Four of these carry a light equipment plate under a drone's tray. The cargo hangs from a hook of its own, but its sling can swing against the plate.

- Tray underside and plate top are 45 mm apart and parallel.
- Two M3 screws enter from above and two from below, each pair 22 mm apart and in line with the other. They reach at most 6 mm in.
- Plate and equipment: about 0.25 kg in all.
- Sideways push from the sling: 60 N on the plate, 15 N for each hanger, mainly in the plane of its screws.
- Outdoors, with vibration.
- Light, and without loose nuts.
- 240 a year.

The loads are small, so the screws set the thickness. An M3 thread in the edge of a 7.94 mm plate has about 2.5 mm of metal on each side. The hanger is therefore laser-cut from 6061-T6 plate of that thickness, tapped in a jig and anodised. Threads in the part itself do away with nuts.

Four feet, 8 × 11 mm, take the screws. Their threads are 7 mm deep, and the drill ends inside the foot.

Two crossed struts, 5 mm wide, join the feet. They turn a sideways push into tension and compression: 15 N puts about 12 N in each strut, which is little for 40 mm² of metal. A solid plate would be heavier without need. The shape is alike both ways up, so it can't be fitted wrongly.

The model, in CadQuery:

```python
"""Hanger. It lies flat; y is upright in the product."""

import math
import cadquery as cq

PITCH = {2: 0.4, 2.5: 0.45, 3: 0.5, 4: 0.7, 5: 0.8, 6: 1}
CORE = {2.5: 2.05, 3: 2.5, 4: 3.3, 5: 4.2, 6: 5}
THREAD_DEPTH = {3: 7, 4: 9, 5: 10}  # blind holes
HANGER_H = 45
HANGER_T = 7.94
HANGER_FEET = 22
HANGER_FOOT = (8, 11)
HANGER_STRUT = 5


def corners(size):
    return [(i * size[0] / 2, j * size[1] / 2) for i in (1, -1) for j in (1, -1)]


def tapped(d, depth):
    """A blind thread down -y from the origin, with the tap drill's run-out and point."""
    drilled = depth + 2 * PITCH[d]
    return (
        cq.Workplane("XY")
        .polyline([
            (0, 0),
            (d / 2, 0),
            (d / 2, -depth),
            (CORE[d] / 2, -depth),
            (CORE[d] / 2, -drilled),
            (0, -drilled - 0.18 * CORE[d]),
        ])
        .close()
        .revolve(360, (0, 0), (0, 1))
    )


def hanger_body():
    x, y = HANGER_FEET / 2, HANGER_H / 2 - HANGER_FOOT[1] / 2
    reach = (x, y - HANGER_FOOT[1] / 4)
    body = (
        cq.Workplane("XY")
        .pushPoints(corners((2 * x, 2 * y)))
        .rect(*HANGER_FOOT)
        .extrude(HANGER_T)
    )
    length = 2 * math.hypot(*reach) + HANGER_STRUT
    angle = math.degrees(math.atan2(reach[1], reach[0]))
    for side in (1, -1):
        strut = cq.Workplane("XY").slot2D(length, HANGER_STRUT, side * angle).extrude(HANGER_T)
        body = body.union(strut)
    return body


hanger = hanger_body()
for x in (HANGER_FEET / 2, -HANGER_FEET / 2):
    thread = tapped(3, THREAD_DEPTH[3]).translate((x, HANGER_H / 2, HANGER_T / 2))
    hanger = hanger.cut(thread).cut(thread.mirror("XZ"))

result = hanger
```
